- One of four legs that join a drone's hub to the lifting head above it.
- Datum: centre of the leg's foot, z up, x away from the hub's axis.
- Foot: stands on a 26 mm collar, over an upright pin 18 mm in diameter and 38 mm high. An M6 bolt crosses the pin at z = 18, along y. The leg should be free to turn a little on it.
- Head: centre at x = −360, z = 254. Its socket, 25.5 mm in diameter, points outward and 25.7° down, with its bottom 27 mm from the centre.
- A lid lies below, its top at z = −6.7.
- Load when only two legs carry: 1,080 N vertical and 1,650 N horizontal at the bolt.
- Outdoors.
- Needed: 120 a year.

Foot and socket point in different directions, and their axes meet 81 mm above the foot. One bend joins them, so I make the leg from a single tube and avoid a weld where the bending is greatest.

The tube is 6061, 25 mm in diameter with a 3 mm wall. It enters the socket with 0.5 mm to spare, and its 19 mm bore leaves 0.5 mm round the pin, so the foot can turn on its bolt.

The horizontal load acts 63 mm below the corner: 1,650 N × 63 mm = 104 N m. Over the tube's 1,020 mm³ that is about 100 MPa, which suits T6 but not soft metal. The tube is therefore bent soft and heat treated after welding.

The bend has a 55 mm radius, a little over twice the diameter. It begins 46 mm above the foot, so the tube is still straight over the whole pin. The 6.6 mm cross hole is drilled after heat treatment.

The part in FreeCAD (millimetres):

```python
"""Bridle leg."""

from math import acos, atan2, cos, degrees, radians, sin, tan
import FreeCAD as App
import Part
from FreeCAD import Vector

CLEAR = {3: 3.4, 4: 4.5, 5: 5.5, 6: 6.6, 8: 9}
ARM_Z = 920
SPOKE_SIDE = 44
HUB_TOP = ARM_Z + SPOKE_SIDE / 2
FRAME_T = 6
BRIDLE_R, BRIDLE_D, BRIDLE_KNEE_Z, BRIDLE_APEX_Z, BRIDLE_BEND_R = 360, 25, 1042, 1215, 55
BRIDLE_WALL = 3
HEAD_SOCKET = 27
PEG_COLLAR = 13
PEG_HOLE_Z = 18
BRIDLE_FOOT_Z = HUB_TOP + FRAME_T + PEG_COLLAR
BRIDLE_SLOPE = degrees(atan2(BRIDLE_APEX_Z - BRIDLE_KNEE_Z, BRIDLE_R))


def polar(r, angle):
    return r * cos(radians(angle)), r * sin(radians(angle))


def bends(points, radii):
    """Each bend of a tube through these corners: where it starts, where it ends, its centre, its axis, its angle."""
    found = []
    for before, corner, after, radius in zip(points, points[1:], points[2:], radii):
        into, out = (corner - before).normalize(), (after - corner).normalize()
        angle = acos(into.dot(out))
        reach, inward = radius * tan(angle / 2), (out - into).normalize()
        centre = corner + inward * (radius / cos(angle / 2))
        found.append((corner - into * reach, corner + out * reach, centre, into.cross(out).normalize(), degrees(angle)))
    return found


def bent_tube(points, radii, d, wall):
    last, along = points[0], points[1] - points[0]
    circles = [Part.Wire(Part.makeCircle(r, last, along)) for r in (d / 2, d / 2 - wall)]
    ring = Part.makeFace(circles, "Part::FaceMakerBullseye")
    pieces = []
    for start, end, centre, axis, angle in bends(points, radii):
        pieces.append(ring.extrude(start - last))
        ring = ring.translated(start - last)
        pieces.append(ring.revolve(centre, axis, angle))
        ring = ring.rotated(centre, axis, angle)
        last = end
    pieces.append(ring.extrude(points[-1] - last))
    return pieces[0].multiFuse(pieces[1:]).removeSplitter()


def bridle_corners():
    run, rise = polar(HEAD_SOCKET, BRIDLE_SLOPE)
    return [
        Vector(0, 0, 0),
        Vector(0, 0, BRIDLE_KNEE_Z - BRIDLE_FOOT_Z),
        Vector(run - BRIDLE_R, 0, BRIDLE_APEX_Z - rise - BRIDLE_FOOT_Z),
    ]


leg = bent_tube(bridle_corners(), [BRIDLE_BEND_R], BRIDLE_D, BRIDLE_WALL)
peg_hole = Part.makeCylinder(CLEAR[6] / 2, BRIDLE_D + 2, Vector(0, -(BRIDLE_D + 2) / 2, PEG_HOLE_Z), Vector(0, 1, 0))

result = leg.cut(peg_hole)
Part.show(result)
```
